- Closes the outer face of a vehicle's hub motor and covers the joint between its rotor and tyre.
- The rotor's face is flat and 176 mm across. It has eight M3 threads, 8 mm deep, evenly spaced on a 166 mm circle.
- The tyre starts at the rotor's edge, and its side is level with the rotor's face there. Its shoulder is 186 mm across; nothing may stand out beyond that.
- Turns with the wheel at up to 143 rpm. It carries no drive torque, only knocks from kerbs and feet.
- Screw heads must not stand out, as the wheel steers close to other parts.
- Floor dust and damp mopping.
- Quantity: 400 a year.

A round plate with one shaped face is a turning job, from a sawn blank of 6061-T6, which stands damp floors without paint.

The disc is 180 mm across. That covers the rotor's 176 mm edge by 2 mm all round and stays inside the tyre's shoulder. It is 5 mm thick, so an M3 × 12 screw has 7 mm in the rotor's 8 mm thread. The countersinks are 6.7 mm wide and sink the heads flush; they take less than 2 mm of the thickness.

The middle rises by 1.5 mm, between diameters of 150 and 110 mm. The rise starts inside the ring of screw heads, so all eight countersinks lie on flat metal. The back stays flat to seat on the rotor. A 1.5 mm chamfer takes the sharp edge off the rim, where feet and kerbs touch it.

The model, in build123d:

```python
"""Wheel disc."""

import math
from build123d import *

CLEAR = {2.5: 2.9, 3: 3.4, 4: 4.5, 5: 5.5, 6: 6.6, 8: 9, 10: 11}
SUNK_HEAD = 2.24  # ISO 10642 head over thread diameter
RIM_D = 180
DISC_T, DISC_PCD, DISC_SCREWS, DISC_CROWN = 5, 166, 8, (150, 110, 1.5)


def polar(r, angle):
    return r * math.cos(math.radians(angle)), r * math.sin(math.radians(angle))


def circle_of(pcd, count, start=0):
    return [polar(pcd / 2, start + 360 * k / count) for k in range(count)]


def chamfered(profile):
    """(diameter, z) corners as (radius, z) points; a third value breaks that corner."""
    points = [Vector(p[0] / 2, p[1]) for p in profile]
    out = []
    for k, (corner, p) in enumerate(zip(profile, points)):
        near = (points[k - 1], points[(k + 1) % len(points)])
        out += [p + (q - p).normalized() * corner[2] for q in near] if len(corner) > 2 else [p]
    return [(p.X, p.Y) for p in out]


def turned(profile, on=Plane.XY, mode=Mode.ADD):
    """Revolves a half section about the normal of a plane."""
    section = Face(Wire.make_polygon([on.from_local_coords((r, 0, z)) for r, z in chamfered(profile)]))
    revolve(section, Axis(on.origin, on.z_dir), mode=mode)


def countersunk(spots, size, through, on):
    with Locations(on), Locations(*spots):
        CounterSinkHole(CLEAR[size] / 2, SUNK_HEAD * size / 2, through + 1, 90)


def flipped(spots):
    """The same places, counted from the other side."""
    return [(x, -y) for x, y in spots]


DISC_SPOTS = circle_of(DISC_PCD, DISC_SCREWS, 10)


def disc_profile():
    foot, top, high = DISC_CROWN
    return [(0, 0), (RIM_D, 0), (RIM_D, DISC_T, 1.5), (foot, DISC_T), (top, DISC_T + high), (0, DISC_T + high)]


with BuildPart() as disc:
    turned(disc_profile())
    countersunk(flipped(DISC_SPOTS), 3, DISC_T, Plane.XY.offset(DISC_T))

result = disc.part
```
